Between a robot's first and second shoulder joints sits a bracket that turns the axis through 90°. Origin: centre of the first hub's face; z outward, y aft.

- First hub: 28 mm pilot, 2 mm high; six M4 threads on a 40 mm circle, two of them on the x axis; a 3 mm dowel on that circle toward -y.
- Front cheek: lies on a face at y = -38.5, with M4 screws at x = ±16 and ±27.5 and dowels at x = ±8.5, all at z = 13.5.
- Rear cheek: on a face at y = 60, with M4 screws at x = ±27.5 and the same dowels.
- Both cheeks are 68 mm wide.
- A cable with a 7 mm coupler leaves the hub's centre and must get out forward at x = 0, z = 14.5.
- The second joint's housing, 84 mm across, turns about z = 71.5.

Each joint gives 31 N m, 70 N m at peak. The arm's weight bends the bracket with 26 N m. 40 a year.

The hub's face and the two cheek faces must be square to each other, and holes enter from several sides. I mill the bracket from one 6061 block, in two set-ups on a five-axis mill. A bolted assembly would add joints in the path of the whole arm's weight.

The body is 68 mm wide and 21.5 mm high, 8 mm short of the turning housing; its foot widens to 80 mm round the hub. A 52 mm pocket leaves an 8 mm floor on the hub and takes the six screw heads, which reach 47 mm across. From the pocket an 8 mm hole leads forward and passes the coupler.

The front cheek carries the second joint's torque. Its four screws, at about 4 kN each, hold 4 x 4000 x 0.15 x 0.0218 = 52 N m by friction, enough for the rating. At the peak the two dowels share the rest, 18 / 0.017 = 1.1 kN each. The cheek threads are 14 mm deep.

Toward the rear a second pocket, 42 x 20 mm over a 3 mm web, saves about 40 g.

CAD program (OpenSCAD, mm):

```openscad
// Shoulder bracket. z runs outward from the first hub, y aft.

$fn = 96;
eps = 0.01;

SHOULDER_X = 247;
DOWEL_TIGHT = 2.98;
DOWEL_SLIP = 3.02;
DOWEL_IN = 6;
RUN = 0.5;  // between links that turn past each other
LEAD = 0.5;  // lead-in chamfer
CLEAR = 4.5;  // M4
EDGE_THREAD = 14;  // depth of the M4 threads in edges
PLATE = 6;  // cheeks, and the plate that carries the second joint's housing
FRONT = PLATE + RUN;  // the housing's mounting face
HUB_DOWEL_AT = 270;

// the large module
LENGTH = 98;
PILOT_D = 28;
HUB_PCD = 40;

CHEST_X = 175;
FLAT = 32;  // inner face of the housing's plate, from the arm's axis
HUB_FACE = FLAT + FRONT;
TAB_W = 68;
TAB_SCREW = [58, 27.5];
TAB_CABLE = 56;
// two more screws in the front cheek, and the dowels, which share the second joint's torque at its peak
TAB_SUNK_Y = 16;
TAB_DOWEL_Y = 8.5;
BRACKET_T = 21.5;
BRACKET_FLANGE = [80, 8];
BRACKET_FLOOR = 8;
BRACKET_POCKET = 52;
BRACKET_WEB = 3;
CABLE_WAY = 8;

SHOULDER_REAR = LENGTH - HUB_FACE + RUN;  // inner face of the rear cheek
BRACKET_X = SHOULDER_X - CHEST_X - RUN;  // from the shoulder's centre to the first hub
BRACKET_WAY = BRACKET_X - TAB_CABLE - 1;
EDGE_Z = BRACKET_X - TAB_SCREW[0];
BRACKET_DOWELS = [for (s = [-1, 1]) [s * TAB_DOWEL_Y, EDGE_Z]];
REAR_SCREWS = [for (s = [-1, 1]) [s * TAB_SCREW[1], EDGE_Z]];
FRONT_SCREWS = [for (y = [TAB_SCREW[1], TAB_SUNK_Y], s = [-1, 1]) [s * y, EDGE_Z]];


function polar(r, degrees) = [r * cos(degrees), r * sin(degrees)];

function circle_of(pcd, count, start = 0) =
    [for (k = [0 : count - 1]) polar(pcd / 2, start + 360 * k / count)];


// x and z of the bracket as x and y of a face that looks forward
module fore() {
    translate([0, -HUB_FACE, 0]) rotate([90, 0, 0]) children();
}

module aft() {
    translate([0, SHOULDER_REAR, 0]) rotate([90, 0, 180]) children();
}

// Holes down from z = 0.
module holes(spots, d, depth) {
    for (spot = spots)
        translate([spot[0], spot[1], -depth])
            cylinder(d = d, h = depth + eps);
}

// Blind holes for dowels; they end in the drill's point.
module dowel_seats(spots, d = DOWEL_TIGHT, depth = DOWEL_IN + 1) {
    for (spot = spots)
        translate(spot)
            rotate_extrude()
                polygon([[0, -depth - 0.3 * d], [d / 2, -depth], [d / 2, eps], [0, eps]]);
}

// A bore up from z = 0 that fits, with its lead-in.
module seat_bore(d, depth) {
    translate([0, 0, -eps])
        cylinder(d = d, h = depth + 2 * eps);
    translate([0, 0, -eps])
        cylinder(r1 = d / 2 + LEAD + eps, r2 = d / 2, h = LEAD + eps);
}

module tab_outline() {
    translate([-TAB_W / 2, -HUB_FACE])
        square([TAB_W, HUB_FACE + SHOULDER_REAR]);
}

module bracket_flange() {
    offset(r = -10) offset(delta = 10) {
        intersection() {
            circle(d = BRACKET_FLANGE[0]);
            square([BRACKET_FLANGE[0] + 2, 2 * HUB_FACE], center = true);
        }
        tab_outline();
    }
}

module bracket_relief() {
    translate([0, 41])
        offset(r = 7)
            square([42 - 2 * 7, 20 - 2 * 7], center = true);
}


difference() {
    union() {
        linear_extrude(BRACKET_T) tab_outline();
        linear_extrude(BRACKET_FLANGE[1]) bracket_flange();
    }

    translate([0, 0, BRACKET_T])
        holes([[0, 0]], BRACKET_POCKET, BRACKET_T - BRACKET_FLOOR);
    seat_bore(PILOT_D, BRACKET_FLOOR);
    translate([0, 0, BRACKET_FLOOR]) {
        holes(circle_of(HUB_PCD, 6), CLEAR, BRACKET_FLOOR + eps);
        holes([polar(HUB_PCD / 2, HUB_DOWEL_AT)], DOWEL_SLIP, BRACKET_FLOOR + eps);
    }

    translate([0, 0, BRACKET_WEB])
        linear_extrude(BRACKET_T - BRACKET_WEB + eps) bracket_relief();

    fore() {
        holes(FRONT_SCREWS, 4, EDGE_THREAD);
        dowel_seats(BRACKET_DOWELS);
        holes([[0, BRACKET_WAY]], CABLE_WAY, HUB_FACE - BRACKET_POCKET / 2 + 2);
    }
    aft() {
        holes(REAR_SCREWS, 4, EDGE_THREAD);
        dowel_seats(BRACKET_DOWELS);
    }
}
```
